Design the cover of a gauge housing, 3,000 a year. From the seam's centre (X along the ports, Z up) it meets a lower half 69.9 mm long and 73.5 wide over its rims, whose 2 mm lips reach Y ±33.05 and X ±32.45; 6.35 mm tubes leave both ends on the X axis. A D-sub connector at X −6.2 has its 12.5 × 30.8 flange at Z 28.3 and a 9.2 × 18.9 shell above it; 4-40 jack screws with 4.75 mm hexagons, at Y ±12.5, must draw the cover down on the flange and hold the seam shut with about 300 N. At X −19.3 stand 3 mm lamps (Y 11.5 and −5, tops at Z 30.2) and screwdriver trimmers (Y 5 and −11.5); two more trimmers are reached along lines through (−23.7, −27.2, 17.4) and (−16.9, −28.8, 14.3), which rise 26.8° towards −Y.

The cover is a half hexagon, die cast in A380 with roof and sides 1.6 mm thick. Its sides lean 26.8°, so they release from the die by themselves, and the front one stands square to the two slanted trimmers. The end faces and the rims' flanks need draft.

The ceiling lies at Z 28.4, 0.1 mm above the flange. The jack screws bend the roof down by that much, and its spring holds the seam; the force has to be tested.

The window is 11 × 20.5 mm. Separate jack holes would leave webs of 0.65 mm beside it, too thin to cast well, so one 3.2 mm slot runs through the window to both screws. The hexagons bear on its edges.

Lamp holes are 4 mm and trimmer holes 4.8 mm, all cast, since they lie along the die's pull. The two 4.6 mm holes in the slope do not, and are drilled afterwards. Half-round end notches clear the tubes by 0.175 mm.

CAD program (CadQuery, mm):

```python
"""Upper shell."""

import cadquery as cq
from math import atan2, cos, degrees, radians, sin, tan

LENGTH, HEIGHT = 69.9, 62.9
CORNER_Y, FLAT_Y, CORNER_R = 37.6, 21.7, 7  # the hexagon over the rims
RIM_W, RIM_H, RIM_CHAMFER, RIM_BLEND = 5.5, 1.45, 2.3, 1.2
WALL, END_WALL, INNER_R = 1.6, 2.4, 1
DRAFT, CORE_DRAFT = 1, 2
ROOF = HEIGHT / 2 - RIM_H
CEILING = ROOF - WALL
WAIST, ROOM = LENGTH - 2 * RIM_W, LENGTH - 2 * END_WALL
SLOPE = degrees(atan2(CORNER_Y - FLAT_Y, HEIGHT / 2))
NOTCH_D = 6.7
LAMP_X, LAMP_YS, LAMP_HOLE = -19.3, (11.5, -5), 4
TRIP_YS, TRIP_HOLE = (5, -11.5), 4.8
ZERO, SPAN, TRIM_HOLE = (-23.7, 19.5), (-16.9, 16), 4.6  # x, and the way up the front slope
PLUG_X = -6.2
JACK_PITCH = 25
WINDOW_W = 11
WINDOW_L = 20.5
WINDOW_R = 2
JACK_HOLE = 3.2
OVER_TUBES = 120.7
FRONT = cq.Plane(
    origin=(0, RIM_H / cos(radians(SLOPE)) - CORNER_Y, 0),
    xDir=(1, 0, 0),
    normal=(0, -cos(radians(SLOPE)), sin(radians(SLOPE))),
)


def prism(inset, length, lean):
    """The upper half of the hexagon, inset from the rims, between ends that lean in."""
    top = length / 2 - HEIGHT * tan(radians(lean))
    ends = (
        cq.Workplane("XZ")
        .polyline([(-length / 2, 0), (length / 2, 0), (top, HEIGHT), (-top, HEIGHT)])
        .close()
        .extrude(2 * CORNER_Y, both=True)
    )
    return (
        cq.Workplane("YZ")
        .polyline([
            (CORNER_Y, 0), (FLAT_Y, HEIGHT / 2), (-FLAT_Y, HEIGHT / 2),
            (-CORNER_Y, 0), (-FLAT_Y, -HEIGHT / 2), (FLAT_Y, -HEIGHT / 2),
        ])
        .close()
        .offset2D(-CORNER_R)
        .offset2D(CORNER_R - inset)  # rounds the corners
        .extrude(LENGTH, both=True)
        .intersect(ends)
    )


def end_edges(part):
    """The edges round both ends of a prism, but for the seam."""
    return part.faces("<X or >X").edges().filter(lambda edge: edge.Center().z > 0.1)


def half_body():
    """The outside of a shell: a waist between two chamfered rims."""
    return (
        end_edges(prism(0, LENGTH, DRAFT))
        .chamfer(RIM_CHAMFER)
        .edges()
        .filter(lambda edge: edge.Center().z > 0.1 and edge.BoundingBox().xlen < 1)
        .fillet(RIM_BLEND)
        .cut(prism(-1, WAIST, -DRAFT))
        .union(prism(RIM_H, WAIST + RIM_W, 0))
    )


def half_room():
    return end_edges(prism(RIM_H + WALL, ROOM, CORE_DRAFT)).fillet(INNER_R)


def roof_openings(jack_slot):
    plug = cq.Workplane("XY", origin=(PLUG_X, 0, CEILING))
    roof = cq.Workplane("XY", origin=(0, 0, CEILING))
    window = plug.rect(WINDOW_W, WINDOW_L).extrude(WALL).edges("|Z").fillet(WINDOW_R)
    jacks = (
        cq.Workplane("XY", origin=(PLUG_X, 0, CEILING))
        .slot2D(JACK_PITCH + jack_slot, jack_slot, 90)
        .extrude(WALL)
    )
    lamps = roof.pushPoints([(LAMP_X, y) for y in LAMP_YS]).circle(LAMP_HOLE / 2).extrude(WALL)
    trips = (
        cq.Workplane("XY", origin=(0, 0, CEILING))
        .pushPoints([(LAMP_X, y) for y in TRIP_YS])
        .circle(TRIP_HOLE / 2)
        .extrude(WALL)
    )
    return window.union(jacks).union(lamps).union(trips)


def upper_casting():
    notch = cq.Workplane("YZ").circle(NOTCH_D / 2).extrude(OVER_TUBES / 2, both=True)
    return half_body().cut(half_room()).cut(notch).cut(roof_openings(JACK_HOLE))


trim_holes = (
    cq.Workplane(FRONT)
    .pushPoints([ZERO, SPAN])
    .circle(TRIM_HOLE / 2)
    .extrude(-2 * WALL)
)

result = upper_casting().cut(trim_holes)
```
